- Four bosses with M8 threads stand on the outside of a robot's lower arm. The part bridges them and carries a cable clamp.
- Datum: the faces of the upper two bosses and the line through their threads; distances run down the arm. Sideways, zero is the sleeve's axis.
- Upper bosses: 80 mm to the left and 38 mm to the right, seen from outside with the arm pointing down.
- Lower bosses: 237 mm down, faces 37 mm farther out, 60 and 38 mm to the same sides.
- Clamp: middle 181 mm down, two M6 screws at 38 mm to each side, driven from outside. It holds the sleeve, 50 mm thick in its rubber wrap, with its axis 31 mm above its seat; the axis must lie 71 mm out from the datum faces.
- The sleeve can pull with 100 N.
- Dusty factory air.
- Volume: 300 a year.

The two pairs of bosses differ by 37 mm in height, and the clamp's seat lies just above the lower pair. A sheet with two opposite bends of 17° follows that step: flat on the upper bosses, sloping down the arm, then flat again under the clamp and on the lower bosses. Shallow bends leave no upright edge for the sleeve to rub on.

The sheet is 3 mm S235, 150 mm wide, laser cut, bent and powder coated. Held at both ends, it needs little thickness: 100 N outward at the clamp gives a moment of 100 · 181 · 56 / 237 = 4,280 N mm, and 4,280 / (133 · 3² / 6) = 21 MPa beside the nuts' holes.

Four 9 mm holes take M8 screws and leave 0.5 mm all round for the tolerances of the sheet's bends, since the arm's threads are machined. Two 8.7 mm holes take pressed-in M6 nuts, so the clamp comes off without removing the plate.

CAD program (CadQuery, mm):

```python
"""Lower harness plate.

x runs down the arm from the sheet's upper edge, 16 mm above the line through the upper threads; y points right from the sleeve's axis, seen from outside; z = 0 is the upper bosses' faces.
"""

import math
import cadquery as cq

t = 3
r = 3
k = 0.38

CLINCH_HOLE = 8.7
CLAMP_SPAN = 76
LOWER_CLAMP = (202, 0)

# the flat sheet: length, sides and bends, all square to x
length = 280
y0, y1 = -96, 54
bends = (48, 174)
angle = math.radians(17)

allowance = angle * (r + k * t)
half = allowance / 2
s, c = math.sin(angle), math.cos(angle)

# underside of the folded sheet, (x, z) at the ends of each bend
a = (bends[0] - half, 0)
b = (a[0] + (r + t) * s, (r + t) * (1 - c))
slope = bends[1] - bends[0] - allowance
d = (b[0] + slope * c, b[1] + slope * s)
e = (d[0] + r * s, d[1] + r * (1 - c))
end = e[0] + length - bends[1] - half

sheet = (
    cq.Workplane("XZ", origin=(0, y1, 0))
    .moveTo(0, 0)
    .lineTo(*a)
    .tangentArcPoint(b, relative=False)
    .lineTo(*d)
    .tangentArcPoint(e, relative=False)
    .lineTo(end, e[1])
    .lineTo(end, e[1] + t)
    .lineTo(e[0], e[1] + t)
    .tangentArcPoint((d[0] - t * s, d[1] + t * c), relative=False)
    .lineTo(b[0] - t * s, b[1] + t * c)
    .tangentArcPoint((a[0], t), relative=False)
    .lineTo(0, t)
    .close()
    .extrude(y1 - y0)
)
sheet = sheet.edges("|Z").edges("<X").fillet(4)
sheet = sheet.edges("|Z").edges(">X").fillet(8)

# the last flange lies parallel to the first, drawn back by the bends
shift = end - length
holes = (
    cq.Workplane("XY")
    .pushPoints([(16, -80), (16, 38), (258 + shift, -60), (258 + shift, 38)])
    .circle(9 / 2)
    .extrude(50)
)
clamp_holes = (
    cq.Workplane("XY")
    .pushPoints([(LOWER_CLAMP[0] + shift, LOWER_CLAMP[1] + side * CLAMP_SPAN / 2) for side in (1, -1)])
    .circle(CLINCH_HOLE / 2)
    .extrude(50)
)

result = sheet.cut(holes).cut(clamp_holes)
```
